Laboratories buy this titrator with one pump, and some add a second later. Until then the second bay in the console's deck has to be closed.

All sizes in mm from the front fixing, y to the rear, on one level:

- Fixings: M4 inserts at y 0 and y 125, on the centre line.
- Opening: 58 wide, y 14.5 to 109.5.
- Kerb round it: 2.3 high, 62.6 wide outside, y 12.2 to 111.8.
- Raised pad under both: 71 wide, y 7.5 to 114.5.

It must also meet these points:

- Titrant spilt on the deck must not reach the mains parts below.
- It is part of a mains enclosure to IEC 61010-1.
- It carries no load beyond a hand wiping it with ethanol.
- It comes off when a second pump is fitted.
- Quantity: 1,500 a year.

Spills are kept out by shape, without a gasket. The cover is a hollow cap, 74 × 111 mm at its base, that reaches over the kerb and past the pad's edge by 1.5 mm at the sides and 2 mm at the ends. Liquid running down it drips off outside the pad, and the kerb stands behind the joint.

- It is injection moulded in PC-ABS V0, a flame-retardant grade, since it closes a mains enclosure. Walls are 2.5 mm.
- Inside, at least 2 mm stays free round the kerb, so the cover can't ride up on it.
- Two ears, 3 mm thick with 4.5 mm holes, take the M4 screws outside the hollow. No screw hole opens into the bay.
- The flanks lean in by 6 degrees and the ends by 5, so the part leaves its mould easily.
- The top is 15.5 mm high at the rear and falls a little toward the front.

CAD program (CadQuery, mm):

```python
"""Bay cover. The brief's datum, the front fixing, lies at y = -34.5, z = 133 here."""

from math import radians, tan
import cadquery as cq

COVER_WALL = 2.5
BAY_Z = 133
EARS_Y, EAR_T = (-34.5, 90.5), 3
DOCK_HALF = 37
DOCK_FRONT = -29
BAY_COVER_REAR, BAY_COVER_Z = 82, 148.5


def slope(degrees):
    return tan(radians(degrees))


def across(top, reach=300):
    """A side view drawn out both ways."""
    corners = [(-40, 120), (100, 120), (100, top), (15, top), (-40, top - 3)]
    face = (
        cq.Sketch()
        .polygon(corners + corners[:1])
        .vertices(cq.selectors.NearestToPointSelector((15, top, 0)))
        .fillet(900)
    )
    return cq.Workplane("YZ").placeSketch(face).extrude(reach, both=True)


def plinth_body(rear, top, lean, inset):
    """The tapered block on a bay, under a side view of its top."""
    sections = []
    for z in (BAY_Z - inset, top + 2):
        rise = z - BAY_Z
        section = (
            cq.Sketch()
            .rect(
                2 * (DOCK_HALF - rise * slope(lean) - inset),
                rear - DOCK_FRONT - 2 * (rise * slope(5) + inset),
            )
            .vertices()
            .fillet(4 - inset)
        )
        sections.append(section.moved(cq.Location(cq.Vector(0, 0, z))))
    return (
        cq.Workplane("XY", origin=(0, (DOCK_FRONT + rear) / 2, 0))
        .placeSketch(*sections)
        .loft(ruled=True)
        .intersect(across(top))
    )


def on_top_rim(edge):
    """True for the edges round the top, not the seams that cross it."""
    center = edge.Center()
    seam = abs(center.x) < 1 and -20 < center.y < 60
    return edge.BoundingBox().zmin > BAY_Z + 1 and not seam


def ears(rear):
    points = [(0, y) for y in EARS_Y]
    tabs = cq.Workplane("XY", origin=(0, 0, BAY_Z)).pushPoints(points).circle(5).extrude(EAR_T)
    for y, root in zip(EARS_Y, (DOCK_FRONT + 1.5, rear - 1.5)):
        tabs = tabs.moveTo(0, (y + root) / 2).rect(10, abs(y - root)).extrude(EAR_T)
    return tabs.pushPoints(points).circle(2.25).cutBlind(EAR_T)


def bay_cover_body(inset):
    return plinth_body(BAY_COVER_REAR, BAY_COVER_Z - inset, 6, inset)


def make_bay_cover():
    return (
        bay_cover_body(0)
        .edges()
        .filter(on_top_rim)
        .fillet(1.5)
        .cut(bay_cover_body(COVER_WALL))
        .union(ears(BAY_COVER_REAR))
    )


result = make_bay_cover()
```
